- Holds a small magnet on the end of a motor shaft, so that a sensor can read the shaft's angle.
- Datum: the shaft's end is z = 0, with z towards the sensor.
- Shaft: 4.96 mm across with a flat 2 mm from the axis. A brake hub begins at z = -4.35 and floats 0.15 mm either way; this part must not touch it.
- Magnet: 6 mm across, 2.5 thick, magnetised across its diameter. Its outer face belongs at z = 3.5, which leaves about 1 mm to the sensor.
- The part turns inside the brake's fixed 10 mm bore, which ends at z = 1.
- 3,500 rpm; no load but its own mass. Dry.
- It must not bend the magnet's field.
- 500 a year.

Anything magnetic round the magnet would draw its field away from the sensor, so the holder is brass, turned from rod.

Its length follows from the stack: a 4 mm seat on the shaft, a 1 mm web and a 2.5 mm pocket for the magnet make 7.5 mm. The web rests on the shaft's end and sets the sensor gap without adjustment. The lower edge stays at least 0.2 mm off the brake hub.

At 8 mm outside diameter it has 1 mm of air all round in the brake's bore and about 1 mm of wall round the magnet. The pocket is 6.05 mm, which leaves room for adhesive, and the shaft's seat is 5 mm for the same reason. A bonded joint is enough because the holder carries no torque. Both mouths have a 0.4 mm chamfer to lead the parts in.

CAD program (build123d, mm):

```python
"""Magnet holder. Here z = 0 is its lower edge, so the shaft's end, the brief's datum, is at z = 4."""

from functools import cache
from build123d import *

LEAD_IN = 0.4
MOTOR_BEARING = (5, 13, 4)  # 695
SHAFT_D = MOTOR_BEARING[0]
HOLDER_D, HOLDER_L, HOLDER_SEAT, MAGNET_D, MAGNET_H = 8, 7.5, 4, 6, 2.5
UP = (Align.CENTER, Align.CENTER, Align.MIN)


def rim(builder, d, z):
    """The round edges of that diameter at that height."""
    return [e for e in builder.edges().filter_by(GeomType.CIRCLE) if abs(e.radius - d / 2) < 1e-3 and abs(e.arc_center.Z - z) < 1e-3]


@cache
def make_magnet_holder():
    with BuildPart() as holder:
        Cylinder(HOLDER_D / 2, HOLDER_L, align=UP)
        Hole(SHAFT_D / 2, HOLDER_SEAT)
        with Locations((0, 0, HOLDER_L)):
            Hole((MAGNET_D + 0.05) / 2, MAGNET_H)
        chamfer(rim(holder, SHAFT_D, 0) + rim(holder, MAGNET_D + 0.05, HOLDER_L), LEAD_IN)
    return holder.part


result = make_magnet_holder()
```
